Two encoders at the rear of a robot joint need a common carrier, which also steadies the tail of the slow output shaft; 42 a year. The datum is the joint's axis and the plane where four M3 spacers end, at 36 mm radius and 45° to the axes.

The motor's encoder ring faces this plane from 4.5 mm in front; the output's ring lies 8.5 mm behind. Each read head measures 28 × 15 × 4 mm, is centred 29.5 mm from the axis, and needs a 0.5 mm gap. Their M2.5 screws are at (±10, 33) in front and (±10, −33) behind. The shaft carries a 25 × 37 × 7 bearing, from the plane to 7 mm behind it.

More spacers with a circuit board follow behind. Motor and brake leads, 4 and 2 mm thick, pass at (−35, 3) and (−35, 8.5), and the front head's lead at (0, 35). The housing leaves 88 mm across, and its rear cap, which starts 2 mm behind the plane, only 85 mm.

The two rings stand 13 mm apart. Two heads and two gaps take 9 mm, which leaves a plate of exactly 4 mm with a head on either face. They sit on opposite sides of the axis, so their screws don't meet.

A 7 mm bearing is wider than that, so a 42 mm boss stands out 4 mm at the back, including a 1 mm lip that stops the outer ring. The boss ends 0.5 mm short of the output's encoder ring, and clears the rear head by 1 mm.

I turn the plate from 7075-T6, 80 mm across, which leaves 4 mm all round in the housing and 2.5 mm in its cap. Aluminium also carries heat from the board's spacers toward the motor. Four 3.4 mm holes let the rear spacers' studs pass into the front ones. A notch open at the edge takes the motor and brake leads, so they can be laid in sideways, and a 6 mm hole takes the front head's lead.

The part in CadQuery (millimetres):

```python
"""Sensor plate. The joint's axis is z, with the front toward +z; the plane where the front spacers end is z = -62."""

import math
import cadquery as cq

GRIP = 0.005                      # on the radius of a bearing seat or a dowel's press fit
LEAD = 0.5                        # lead-in chamfer
CLEAR = {2.5: 2.9, 3: 3.4, 4: 4.5, 5: 5.5, 8: 8.5}      # clearance holes
MOTOR_WALL_Z = (-34, -25)
TAIL_BEARING = (25, 37, 7)
TAIL_BEARING_Z = -69
BRAKE_EAR_T = 3
POST_R = 36
LONG_POST = 25
HEAD_SCREWS = [(10, 33), (-10, 33)]
SENSOR_R, SENSOR_T, SENSOR_BOSS_R = 40, 4, 21
SENSOR_Z = MOTOR_WALL_Z[0] - BRAKE_EAR_T - LONG_POST
MOTOR_LEAD = (-35, 3)
BRAKE_LEAD = (-35, 8.5)
ENCODER_LEAD_Y = 35


def chamfered(corners):
    """The points (r, z) of a half section; a corner's third number is its chamfer."""
    points = []
    for before, corner, after in zip(corners[-1:] + corners[:-1], corners, corners[1:] + corners[:1]):
        if len(corner) == 2:
            points.append(corner)
            continue
        for other in (before, after):
            share = corner[2] / math.dist(corner[:2], other[:2])
            points.append((corner[0] + share * (other[0] - corner[0]), corner[1] + share * (other[1] - corner[1])))
    return points


HEAD_SPOTS = [(x, side * y) for side in (1, -1) for x, y in HEAD_SCREWS]
SENSOR_PLATE = [(17, TAIL_BEARING_Z - 1), (SENSOR_BOSS_R, TAIL_BEARING_Z - 1, LEAD), (SENSOR_BOSS_R, SENSOR_Z - SENSOR_T), (SENSOR_R, SENSOR_Z - SENSOR_T), (SENSOR_R, SENSOR_Z, 0.3),
                (TAIL_BEARING[1] / 2 - GRIP, SENSOR_Z, LEAD), (TAIL_BEARING[1] / 2 - GRIP, TAIL_BEARING_Z), (17, TAIL_BEARING_Z)]


def lead_notch():
    """The way past a round plate for the leads of motor and brake."""
    x, low, high = MOTOR_LEAD[0] + 3.5, MOTOR_LEAD[1] - 3.5, BRAKE_LEAD[1] + 3.5
    return (
        cq.Workplane("XY", origin=(-SENSOR_R - 5, low, back))
        .box(x + SENSOR_R + 5, high - low, SENSOR_T, centered=False)
        .edges("|Z and >X")
        .fillet(3.2)
    )


back = SENSOR_Z - SENSOR_T
plate = (
    cq.Workplane("XZ")
    .polyline(chamfered(SENSOR_PLATE))
    .close()
    .revolve(360, (0, 0, 0), (0, 1, 0))
    .cut(lead_notch())
)

for spots, d in (
    (cq.Workplane("XY", origin=(0, 0, back)).polarArray(POST_R, 45, 360, 4), CLEAR[3]),
    (cq.Workplane("XY", origin=(0, 0, back)).pushPoints(HEAD_SPOTS), 2.5),
    (cq.Workplane("XY", origin=(0, 0, back)).pushPoints([(0, ENCODER_LEAD_Y)]), 6),
):
    plate = plate.cut(spots.circle(d / 2).extrude(SENSOR_T))

result = plate
```
